This shaft turns at 4,500 rpm in a servo motor that drives a belt; 400 are made a year. Positions run rearwards from the mounting face. In front of it the customer wants a plain end, 14 k6 x 30, with an M5 thread in its face. A 16 mm lip seal runs at about 4 mm. A 6203 bearing (bore 17) sits from 8 to 20 mm and must hold the shaft endwise against 50 N, with a 17 x 1 circlip in front. The rotor core, bore 20, is shrunk on from 23 to 57 mm. A 6202 (bore 15) follows from 58 to 69 mm. A resolver rotor with a 10 mm bore sits from 73 to 89 mm on a 3 x 3 x 10 key centred at 80.5 mm, held by an M8 x 1 nut. The belt pulls with 400 N at -26 mm for moments, and torque peaks at 6.4 Nm.

The seats step down both ways from one collar, 23 mm across and 3 mm wide, so everything can be pushed on from its own end. The collar stops the front bearing on one side and the rotor core on the other.

C45 is strong enough and can be induction-hardened where the seal's lip runs. The shaft is turned from both ends, and the seats are ground in one holding to keep them in line. That takes a 60-degree centre in each end; a 0.3 mm chamfer at 90 degrees on the M5 hole and a plain face on the tail would give the grinder's centres no seat. So the mouth of the M5 hole widens to 8 mm at 60 degrees, which takes 2.6 mm of its 12.5 mm of thread and leaves 9.9 mm, and the tail's face has a centre hole of 2 mm that opens to 4.25 mm. Undercuts 1.1 mm wide and 0.25 mm deep let the grinding wheel run out. The one behind the belt end is the weakest section: 400 N x 26 mm on 13.5 mm gives about 43 MPa in bending. The peak torque of 6.4 Nm adds 13 MPa of shear, which makes about 49 MPa in all. The bending reverses at every turn, so fatigue sets the limit, not yield: even if the undercut's corners triple the stress to about 150 MPa, it stays well below the 250 MPa or so that C45 endures in reversed bending.

The core's seat is 20.04 mm, for a shrink fit without a key, which would unbalance the rotor. Only the resolver gets a keyseat, 1.8 mm deep. The tail ends in an M8 x 1 thread 8 mm long behind a relief.

CAD program (CadQuery, mm):

```python
"""Shaft."""

from math import hypot, radians, tan
import cadquery as cq

EDGE, LEAD_IN, DRILL_POINT = 0.3, 0.5, 140
SLIP_PLAY = 0.02
PITCH = {2.5: 0.45, 3: 0.5, 4: 0.7, 5: 0.8}
HOUSING_L = 73
FRONT_BEARING = (17, 40, 12)
FRONT_BEARING_Z = 8
REAR_BEARING = (15, 35, 11)
REAR_BEARING_Z = 58
SEAL = (16, 40, 7)
SHAFT_CLIP_GROOVE = 16.2
SHAFT_CLIP_SLOT = 1.1
FRONT_BEARING_END = FRONT_BEARING_Z + FRONT_BEARING[2]
STACK_Z = 26
RESOLVER_L = 16
RESOLVER_SEAT_D = 10
SHAFT_D, SHAFT_OUT, END_M, END_TAP, END_DRILL = 14, 30, 5, 12.5, 16
CENTRE_ANGLE, END_CENTRE_D, TAIL_CENTRE_D, TAIL_PILOT_D, TAIL_PILOT_DEPTH = 60, 8, 4.25, 2, 4.5
K6, HUB_PRESS = 0.01, 0.04
COLLAR_D, HUB_SEAT_D = 23, 20
TAIL_M = 8
TAIL_NECK_D = 6.5
TAIL_NECK_L = 2
TAIL_L = 8
UNDERCUT_W, UNDERCUT_DEPTH = 1.1, 0.25
KEY_W = 3
KEY_L = 10
KEY_Z = 80.5
KEYSEAT_DEPTH = 1.8
BALANCE_T = 3
CORE_Z = STACK_Z - BALANCE_T
SEAL_LAND_END = 5
RESOLVER_END = HOUSING_L + RESOLVER_L
SHAFT_END = RESOLVER_END + TAIL_L


def corners(points):
    """A turned outline with its chamfers worked out, as (diameter, z)."""
    out = []
    for k, (d, z, *size) in enumerate(points):
        if not size:
            out.append((d, z))
            continue
        for d2, z2, *_ in (points[k - 1], points[(k + 1) % len(points)]):
            share = size[0] / hypot((d2 - d) / 2, z2 - z)
            out.append((d + (d2 - d) * share, z + (z2 - z) * share))
    return out


def turned(points):
    outline = [(d / 2, z) for d, z in corners(points)]
    return cq.Workplane("XZ").polyline(outline).close().revolve(360, (0, 0, 0), (0, 1, 0))


def blind_hole(d, depth, core, core_depth):
    """Goes down from z = 0: tapped or reamed to d, below that the drilled core and the drill's point."""
    return turned([(0, 0), (d + 2 * EDGE, 0), (d, -EDGE), (d, -depth), (core, -depth), (core, -core_depth),
                   (0, -core_depth - core / 2 / tan(radians(DRILL_POINT / 2)))])


def tapped_hole(m, tapped, drilled):
    return blind_hole(m, tapped, m - PITCH[m], drilled)


SHAFT_SEATS = {
    "pulley": (SHAFT_D + K6, -SHAFT_OUT, 0), "seal": (SEAL[0], 0, SEAL_LAND_END), "front bearing": (FRONT_BEARING[0] + K6, SEAL_LAND_END, FRONT_BEARING_END),
    "hubs": (HUB_SEAT_D + HUB_PRESS, CORE_Z, REAR_BEARING_Z), "rear bearing": (REAR_BEARING[0] + K6, REAR_BEARING_Z, HOUSING_L),
    "resolver": (RESOLVER_SEAT_D - SLIP_PLAY, HOUSING_L, RESOLVER_END - TAIL_NECK_L)}
SHAFT_FRONT_GROOVES = [(SHAFT_D - 2 * UNDERCUT_DEPTH, -UNDERCUT_W, UNDERCUT_W), (SHAFT_CLIP_GROOVE, FRONT_BEARING_Z - SHAFT_CLIP_SLOT, SHAFT_CLIP_SLOT),
                       (FRONT_BEARING[0] - 2 * UNDERCUT_DEPTH, FRONT_BEARING_END - UNDERCUT_W, UNDERCUT_W)]
SHAFT_REAR_GROOVES = [(HUB_SEAT_D - 2 * UNDERCUT_DEPTH, CORE_Z, UNDERCUT_W), (REAR_BEARING[0] - 2 * UNDERCUT_DEPTH, REAR_BEARING_Z, UNDERCUT_W),
                      (RESOLVER_SEAT_D - 2 * UNDERCUT_DEPTH, HOUSING_L, UNDERCUT_W), (TAIL_NECK_D, RESOLVER_END - TAIL_NECK_L, TAIL_NECK_L)]


def shaft_steps(stock=0):
    """The shaft's outline from each end to its collar, with so much stock a side on the seats."""
    seat = {name: (d + 2 * stock, a, b) for name, (d, a, b) in SHAFT_SEATS.items()}
    front = [p for d, a, b in (seat["pulley"], seat["seal"]) for p in ((d, a, 0.4 + stock), (d, b))]
    front += [(seat["front bearing"][0], SEAL_LAND_END + LEAD_IN), (seat["front bearing"][0], FRONT_BEARING_END)]
    tail = (TAIL_M, RESOLVER_END - TAIL_NECK_L, SHAFT_END)
    steps = ((tail, 0.8), (seat["resolver"], LEAD_IN), (seat["rear bearing"], EDGE), (seat["hubs"], 0.4))
    rear = [p for (d, a, b), lead_in in steps for p in ((d, b, lead_in + stock), (d, a))]
    return [*front, (COLLAR_D, FRONT_BEARING_END, EDGE)], [*rear, (COLLAR_D, CORE_Z, EDGE)]


front, rear = shaft_steps()
shaft = turned([(0, -SHAFT_OUT), *front, *rear[::-1], (0, SHAFT_END)])
for d, z, width in SHAFT_FRONT_GROOVES + SHAFT_REAR_GROOVES:
    shaft = shaft.cut(turned([(d, z), (COLLAR_D, z), (COLLAR_D, z + width), (d, z + width)]))

keyseat = (
    cq.Workplane("YZ", origin=(RESOLVER_SEAT_D / 2 - KEYSEAT_DEPTH, 0, KEY_Z))
    .slot2D(KEY_L, KEY_W, 90)
    .extrude(KEY_W)
)
shaft = shaft.cut(keyseat)

end_hole = tapped_hole(END_M, END_TAP, END_DRILL).rotate((0, 0, 0), (1, 0, 0), 180).translate((0, 0, -SHAFT_OUT))
shaft = shaft.cut(end_hole)

# seats for the grinder's centres: the mouth of the tapped hole, and a centre hole in the tail's face
widening = 2 * tan(radians(CENTRE_ANGLE / 2))
end_centre = turned([(0, -SHAFT_OUT), (END_CENTRE_D, -SHAFT_OUT), (0, -SHAFT_OUT + END_CENTRE_D / widening)])
tail_centre = turned([(0, SHAFT_END), (TAIL_CENTRE_D, SHAFT_END), (TAIL_PILOT_D, SHAFT_END - (TAIL_CENTRE_D - TAIL_PILOT_D) / widening),
                      (TAIL_PILOT_D, SHAFT_END - TAIL_PILOT_DEPTH),
                      (0, SHAFT_END - TAIL_PILOT_DEPTH - TAIL_PILOT_D / 2 / tan(radians(DRILL_POINT / 2)))])
shaft = shaft.cut(end_centre).cut(tail_centre)

result = shaft
```
